The lifting fork hangs between two upright walls. Under each wall we need a foot that joins it to the robot's base plate, on whose flat top it lies. One shape must serve left and right: 600 a year.

Take x outward from the centreline and y rearward from the caster. The wall is 3 mm thick, its middle at x 49, with two tabs 9 x 3 mm along y, at y 4.5 and -19.5. A cross-shaped pin, arms 8.7 x 2.7 mm, drops through at x 36, y 24 into the plate. The plate's front edge is at y -6; from x 42 there it slants back to x 61.5 at y 42, so nearly all of the wall stands beyond the plate, on the part of the foot that overhangs.

The controller's side is at x 30.5. At the foot's level, a fork arm with its bands sweeps x 36.5 to 41.2 ahead of y -10, and its tab ends reach x 43.3 ahead of y -29. If the robot hits something, the wall is pushed rearward with up to 28 N. Children assemble it by hand.

A flat foot between a plate and a wall is a job for the same sheet as its neighbours: 3 mm MDF, cut by laser. Flat and without a top or bottom, it turns over to serve the other side.

Two cross holes with 9 mm arms take the wall's tabs, and a third takes the pin. The pin's hole would come within 0.5 mm of the inner edge. So thin a web would break, so the hole is simply opened there.

The inner edge runs at x 31 along the controller, half a millimetre away; together with the pin, this keeps the foot from turning when the fork is hit. Further forward the edge steps out to x 41.5, clear of the fork arm and its bands. The front end stops at y -27, behind the tab ends, with 3 mm of material ahead of the last hole. Outside the wall's holes 2.5 mm remains.

CAD program (FreeCAD, mm):

```python
"""Side base. Lies on the base plate against the controller case, and carries one wall."""

import math

import FreeCAD as App
import Part
from FreeCAD import Vector

SHEET = 3                 # set to the batch of MDF before cutting
GRID = 12
CROSS = 9                 # length of each arm of a cross hole
OUTER_ROW = 3 * GRID
PIN_Y = 2 * GRID
CASE_HALF = 30.5
WALL_X = 49
WALL_FEET = (4.5, 4.5 - 2 * GRID)
BRIDGE_HALF = 56
SIDE_FRONT, SIDE_REAR = -27, 35.5
ARM_IN = 36.5
ARM_OUT = ARM_IN + SHEET


def outline(*corners):
    """A closed outline through (x, y) or (x, y, corner radius)."""
    points = [Vector(c[0], c[1], 0) for c in corners]
    edges, ends = [], []
    for i, (x, y, *radius) in enumerate(corners):
        corner = start = end = points[i]
        if radius:
            back = (points[i - 1] - corner).normalize()
            ahead = (points[(i + 1) % len(points)] - corner).normalize()
            half = back.getAngle(ahead) / 2
            start = corner + back * (radius[0] / math.tan(half))
            end = corner + ahead * (radius[0] / math.tan(half))
            middle = corner + (back + ahead).normalize() * (radius[0] / math.sin(half) - radius[0])
            edges.append(Part.Arc(start, middle, end).toShape())
        ends.append((start, end))
    for i in range(len(ends)):
        edges.append(Part.LineSegment(ends[i - 1][1], ends[i][0]).toShape())
    return Part.Face(Part.Wire(Part.sortEdges(edges)[0]))


def block(x, y, length, width):
    """A cutter centred on (x, y), through the whole sheet."""
    return Part.makeBox(length, width, SHEET + 2, Vector(x - length / 2, y - width / 2, -1))


def cross(x, y):
    return block(x, y, CROSS, SHEET).fuse(block(x, y, SHEET, CROSS))


inner, clear = CASE_HALF + 0.5, ARM_OUT + 2
shape = outline((inner, SIDE_REAR, 2), (inner, 12, 2), (35, 8, 2), (35, 0, 3), (clear, -5, 3), (clear, SIDE_FRONT, 1.5),
                (BRIDGE_HALF, SIDE_FRONT, 4), (BRIDGE_HALF, 9, 4), (44.5, 27.5, 4), (38.5, SIDE_REAR, 2))
part = shape.extrude(Vector(0, 0, SHEET))
for y in WALL_FEET:
    part = part.cut(cross(WALL_X, y))
part = part.cut(cross(OUTER_ROW, PIN_Y))
part = part.cut(block(inner, PIN_Y, SHEET, SHEET))  # the pin's hole is open to the edge

result = part.removeSplitter()
Part.show(result)
```
